- Position: the middle of a vacuum head's tube frame, which turns in its own plane. It joins the frame to the spindle. Datum is the spindle's axis.
- Frame: four square tubes leave a window 280 x 280 mm. Welded all round.
- Spindle: 58 mm nose through the part, 120 mm flange on its rear face. Welded.
- Latch: a 12 mm pin enters from behind on a 110 mm radius and must lock the frame every 45° against 150 N m.
- Brake: a screw with a 12 mm tip presses on the rear face on a 128 mm radius through the full turn.
- Two 8 mm air tubes pass through at (-88, 115) and (88, -115).
- The sheet's weight tips it with up to 350 N m.
- Outdoors; 100 a year.

Filling the window gives the frame its stiffest middle and four long welds, so the part is a 280 mm square of 15 mm S355 with 8 mm corners. Laser cutting makes the outline. The latch holes are drilled in a jig from the middle hole, because their pitch sets how true the sheet stands.

There are eight holes of 13 mm for the 12 mm pin, which lets it drop in without searching. At 150 N m the pin sees 150 / 0.11 = 1.4 kN.

The brake's tip sweeps from 122 to 134 mm. The latch holes end at 116.5 mm and the 14 mm tube holes begin at 137.8 mm, so it never runs over an edge. This track and the latch holes stay unpainted.

The nose hole is 58.3 mm. If one side took the whole tipping moment, the plate would see 350,000 / (254 × 15² / 6) = 37 MPa across two latch holes.

CAD program (CadQuery, mm):

```python
"""Centre plate."""

import cadquery as cq

THICK = 15
TUBE = 60
RAIL_Z = 170
WINDOW = 2 * RAIL_Z - TUBE
TUBE_WAY_D = 14
INDEX_R = 110
INDEX_COUNT = 8
INDEX_HOLE_D = 13
TUBE_HOLES = [(-88, 115), (88, -115)]
SPINDLE_NOSE_D = 58


def make_centre_plate():
    return (
        cq.Workplane("XY")
        .rect(WINDOW, WINDOW)
        .extrude(THICK)
        .edges("|Z")
        .fillet(8)
        .faces(">Z")
        .workplane(origin=(0, 0, THICK))
        .hole(SPINDLE_NOSE_D + 0.3)
        .faces(">Z")
        .workplane(origin=(0, 0, THICK))
        .polarArray(INDEX_R, 0, 360, INDEX_COUNT)
        .hole(INDEX_HOLE_D)
        .faces(">Z")
        .workplane(origin=(0, 0, THICK))
        .pushPoints(TUBE_HOLES)
        .hole(TUBE_WAY_D)
    )


result = make_centre_plate()
```
